Gusset under the bolted flange of a hydraulic hammer's housing, one on each side wall.
- Datum: the corner between wall and flange. A fillet weld with legs of 10 mm runs along it, and is laid before the gusset goes in. The flange stands 83.5 mm out from the wall, which is reinforced for 580 mm down.
- Flange screws sit 58.5 mm out, 48 mm to one side of the gusset's middle and 88 mm to the other. They have 31 mm washers and are turned with a socket from below.
- Those screws pull the flange with up to 53 kN together.
- On one side a name plate covers the wall from 475 mm down.
- Shaken by every blow.
- 80 a year.

Left alone, the flange would bend where it overhangs the wall, so the rib ties the two together between the screws. It is 15 mm S355, laser-cut and welded in. From its face to the nearer screw's axis is 40.5 mm, or 25 past the washer, which leaves room for a socket.

It reaches 70 mm out, beyond the screws but 13.5 short of the flange's edge, so the weld can run round its end. If it took both screws alone, 53 kN at 58.5 mm would give only 6 N/mm² over its depth at the wall.

The length therefore comes from the shaking. A short gusset would end abruptly in a stressed wall. This one tapers over 465 mm to a toe 16 mm wide, still on the reinforced part and 10 mm clear of the name plate.

A square inner corner would land on the 10 mm fillet between wall and flange, which would hold the rib about 5 mm off both. That corner is therefore taken off at 45°, 15 mm along each edge, so that the rib seats on both, 5 mm past the weld's toes; the 450 mm left at the wall still see only 6 N/mm².

The model, in build123d:

```python
"""Short rib."""

import math
from build123d import *

RIB_T = 15
RIBS = [(-5, 465), (-140, 555)]
RIB_SNIPE = 15  # off the inner corner, which clears the 10 mm fillet weld between wall and flange


def outline(*corners):
    """A plate's outline, anticlockwise: (x, y) is a corner, (x, y, r) an arc about that point, hollow if r is negative."""
    circles = [(Vector(c[0], c[1]), c[2] if len(c) > 2 else 0) for c in corners]
    sides = []
    for (a, ra), (b, rb) in zip(circles, circles[1:] + circles[:1]):
        way = math.atan2(b.Y - a.Y, b.X - a.X) + math.asin((ra - rb) / (b - a).length)
        out = Vector(math.sin(way), -math.cos(way))
        sides.append((a + out * ra, b + out * rb))
    with BuildSketch() as shape:
        with BuildLine():
            for (start, end), (following, _) in zip(sides, sides[1:] + sides[:1]):
                Line(start, end)
                if (following - end).length > 0.001:
                    TangentArc(end, following, tangent=end - start)
        make_face()
    return shape.sketch


length = RIBS[0][1]

with BuildPart() as gusset:
    extrude(outline((0, -RIB_SNIPE), (0, -length), (16, -length), (34, 60 - length), (70, -15), (70, 0), (RIB_SNIPE, 0)), RIB_T, dir=(0, 0, 1))

result = gusset.part
```
